A two-wheeled toy car hangs from its axle. This part stands on the deck and carries one end of that axle.

- Datum: the deck's flat top, midway between two pilot holes for 2.3 mm tapping screws. The holes are 5 mm apart, square to the axle. The screw heads are 4.4 mm across.
- The axle is hardened steel, 2.0 mm across, with its centre 7.0 mm above the deck as the car hangs from it. It turns at up to 670 rpm in this part, greased.
- The outer face round the axle lies 3.3 mm outboard of the datum. A collar 4.8 mm across or a gear hub 5.5 mm across rubs on it.
- Load: about 1 N across the axle, from the car's body and the gear.
- Indoor use, handled by children.
- 200,000 a year.

At 1 N the bearing can be a plain hole in thin sheet: 1 / (2 × 0.5) = 1 MPa. So this is one bent strip of DC01 steel, 10 mm wide and 0.5 mm thick, stamped in a progressive die.

The axle hole is 2.2 mm, which gives 0.1 mm of play a side. The car hangs, so the axle runs against the top of the hole, whose centre therefore lies at 7.0 − 0.1 = 6.9 mm. The top is rounded at 2.4 mm radius about the hole. That matches the 4.8 mm collar and leaves 1.3 mm of steel round the hole. From there the sides run straight down to the full width, 2 mm above the deck.

The foot is flat for 5.3 mm before the bend. Its two 2.4 mm screw holes sit 3 mm from the free end, so the heads, reaching 2.2 mm, end just short of the bend. The inside bend radius is 0.5 mm, and the upright's outer face comes out 3.3 mm beyond the screws. Two 2 mm holes pierce the upright below the axle.

The model, in FreeCAD:

```python
"""Axle angle. The origin lies on the deck's top, in the middle of the foot's free end, 3 mm inboard of the brief's datum; y points outboard."""

import math
import FreeCAD as App
import Part
from FreeCAD import Vector

GRID = 5
SHAFT = 2
RUN_PLAY = 0.1  # a side
RUN_BORE = SHAFT + 2 * RUN_PLAY
SCREW_HOLE = 2.4
STRIP_W, STRIP_T, STRIP_CORNER, BEND_R = 10, 0.5, 1.5, 0.5
AXLE_H = 7 - RUN_PLAY  # above the deck, with the axle in the middle of its hole; as the body hangs, the axle runs RUN_PLAY higher
ANGLE_FOOT, ANGLE_HOLE, ANGLE_TOP_R = 5.3, 3, 2.4
SIDES = (-1, 1)


def polar(radius, degrees):
    return radius * math.cos(math.radians(degrees)), radius * math.sin(math.radians(degrees))


BEND_Z = STRIP_T + BEND_R  # the bend's axis, above the deck
ANGLE_BACK = ANGLE_FOOT + BEND_Z  # the upright's outboard face
ANGLE_TOP = AXLE_H + ANGLE_TOP_R


def strip_side():
    """The strip seen from its edge."""

    def point(y, z):
        return Vector(-STRIP_W / 2, y, z)

    def bend(radius):
        y, z = polar(radius, -45)
        return Part.Arc(
            point(ANGLE_FOOT, BEND_Z - radius),
            point(ANGLE_FOOT + y, BEND_Z + z),
            point(ANGLE_FOOT + radius, BEND_Z),
        ).toShape()

    inner = ANGLE_BACK - STRIP_T
    return Part.Face(Part.Wire([
        Part.makeLine(point(0, 0), point(ANGLE_FOOT, 0)),
        bend(BEND_R + STRIP_T),
        Part.makeLine(point(ANGLE_BACK, BEND_Z), point(ANGLE_BACK, ANGLE_TOP)),
        Part.makeLine(point(ANGLE_BACK, ANGLE_TOP), point(inner, ANGLE_TOP)),
        Part.makeLine(point(inner, ANGLE_TOP), point(inner, BEND_Z)),
        bend(BEND_R),
        Part.makeLine(point(ANGLE_FOOT, STRIP_T), point(0, STRIP_T)),
        Part.makeLine(point(0, STRIP_T), point(0, 0)),
    ]))


ANGLE_SHOULDER = 2  # where the upright begins to narrow, above the deck


def angle_gable():
    """Half of the upright's outline (x, height above the deck): shoulder, the tangent to the round top, and the top."""
    reach = math.hypot(STRIP_W / 2, AXLE_H - ANGLE_SHOULDER)
    x, z = polar(ANGLE_TOP_R, math.degrees(math.atan2(ANGLE_SHOULDER - AXLE_H, STRIP_W / 2) + math.acos(ANGLE_TOP_R / reach)))
    return (STRIP_W / 2, ANGLE_SHOULDER), (x, AXLE_H + z), (0, AXLE_H + ANGLE_TOP_R)


# the bent strip, with round corners at the foot's free end
angle = strip_side().extrude(Vector(STRIP_W, 0, 0))
corners = [e for e in angle.Edges if e.Length < 1.01 * STRIP_T and abs(e.CenterOfMass.y) < 0.01]
angle = angle.makeFillet(STRIP_CORNER, corners)

# the upright's outline
shoulder, tangent, top = angle_gable()
outline = Part.makePolygon([
    Vector(tangent[0], 0, tangent[1]),
    Vector(shoulder[0], 0, shoulder[1]),
    Vector(STRIP_W / 2, 0, 0),
    Vector(-STRIP_W / 2, 0, 0),
    Vector(-shoulder[0], 0, shoulder[1]),
    Vector(-tangent[0], 0, tangent[1]),
])
round_top = Part.Arc(
    Vector(-tangent[0], 0, tangent[1]),
    Vector(top[0], 0, top[1]),
    Vector(tangent[0], 0, tangent[1]),
).toShape()
gable = Part.Face(Part.Wire(outline.Edges + [round_top]))
angle = angle.common(gable.extrude(Vector(0, STRIP_W, 0)))

# holes in the foot and in the upright
holes = [
    Part.makeCylinder(SCREW_HOLE / 2, 3 * STRIP_T, Vector(side * GRID / 2, ANGLE_HOLE, -STRIP_T))
    for side in SIDES
]
for x, z, d in [(side * 2.2, ANGLE_TOP - 6.2, 2) for side in SIDES] + [(0, AXLE_H, RUN_BORE)]:
    holes.append(Part.makeCylinder(d / 2, 3 * STRIP_T, Vector(x, ANGLE_BACK - 2 * STRIP_T, z), Vector(0, 1, 0)))

result = angle.cut(holes).removeSplitter()
Part.show(result)
```
